The upper crossbar of a wooden easel frame ties together two uprights, each 20 mm wide and 30 mm deep with inner faces 385 mm apart, and steadies a centre post, 38 mm wide and 15 mm thick, that crosses it at mid-length and runs on above. A mast slides over the post's front face, which lies 15 mm ahead of the uprights' backs, so that face must run unbroken and nothing on the crossbar may stand ahead of it; a block travelling behind the mast ends its upward stroke against the crossbar's underside, 468 mm above the lower crossbar. The post loads it at mid-length with about 50 N fore and aft and 45 N endways, in heated rooms, and 10,000 are needed a year.

The post's front has to stay whole, so the two pieces are halved with the rail passing behind. The rail is planed beech, 385 × 32 × 15 mm, flush with the post's front and the uprights' backs. A router cuts 7.5 mm out of its front over 38.2 mm, which leaves 0.2 mm for glue round the post.

That halving is the weakest section. 50 N at mid-span gives 50 × 385 / 4 = 4.8 N·m, and 32 × 7.5² / 6 = 300 mm³ takes it at 16 MPa, low for beech even before the glued post helps.

Each end has two 6 mm dowel holes, 18 mm deep and 18 mm apart in height, so the rail cannot twist. A 2.5 mm pilot between them takes a screw through the upright, which holds the joint closed while the glue sets. All the end holes are drilled in one jig.

CAD program (CadQuery, mm):

```python
"""Top rail. Halved with the centre post."""

import cadquery as cq

INNER = 385  # between the legs
LEG_W = 20
RAIL_H, RAIL_T = 32, 15
BOARD_EDGE = 1
FIT = 0.2
PILOT = 2.5
SUNK = 0.5  # countersunk heads lie so far under the wood
LONG_SCREW = 40
DOWEL_D, DOWEL_L, DOWEL_IN, DOWEL_PITCH = 6, 30, 13, 18
MAST_W = 38


def pilot_depth(screw, through):
    """For a countersunk screw that comes through so much wood."""
    return screw + SUNK - through + 0.5


rail = cq.Workplane("XY").box(INNER, RAIL_T, RAIL_H).edges("|X").fillet(BOARD_EDGE)

for end in ("<X", ">X"):
    rail = (
        rail.faces(end)
        .workplane(centerOption="CenterOfBoundBox")
        .pushPoints([(0, -DOWEL_PITCH / 2), (0, DOWEL_PITCH / 2)])
        .hole(DOWEL_D, DOWEL_L - DOWEL_IN + 1)
        .faces(end)
        .workplane(centerOption="CenterOfBoundBox")
        .hole(PILOT, pilot_depth(LONG_SCREW, LEG_W))
    )

notch = cq.Workplane("XY", origin=(0, -RAIL_T / 2, 0)).box(MAST_W + FIT, RAIL_T, RAIL_H)

result = rail.cut(notch)
```
